What keeps room air from leaking along a vent valve's stem into a vacuum pot? This part, which must also hold the valve's setting by friction.

- Stem: 5 mm brass, turned by hand through four turns as it slides 3 mm.
- Box around it: 8 mm bore, 9 mm deep.
- A brass ring 3.5 mm long lies at each end. The outer one must stand 2 mm out of the box when new, so that a nut can press it in as the seal wears.
- It should seal lightly before the nut is tightened.
- 5 to 60 °C, air and resin vapour, no lubricant.
- 500 a year.

Dry sliding and resin vapour suit PTFE, which needs no grease and lets little stick to it. At this quantity a plain ring turned from rod needs no tool of its own.

The length follows from the stack: 9 mm of box plus 2 mm standing out, less two rings of 3.5 mm, leaves 4 mm.

I make the ring 0.08 mm tight on both diameters: 8.08 mm outside and 4.92 mm in the bore. It therefore touches stem and box as soon as it is pushed in. The nut then squeezes it lengthways, which presses it harder on both and adds the friction that holds the setting. PTFE creeps under load, so the nut will need an occasional nip; the 2 mm of travel is there for that.

The part in OpenSCAD (millimetres):

```openscad
// Packing.

$fn = 96;

box_d = 8;
stem_d = 5;
packing_l = 4;
packing_tight = 0.08;  // tight on stem and box before the nut presses it
outside = box_d + packing_tight;
bore = stem_d - packing_tight;
length = packing_l;
eps = 0.01;

difference() {
    cylinder(h = length, d = outside);
    translate([0, 0, -eps])
        cylinder(h = length + 2 * eps, d = bore);
}
```
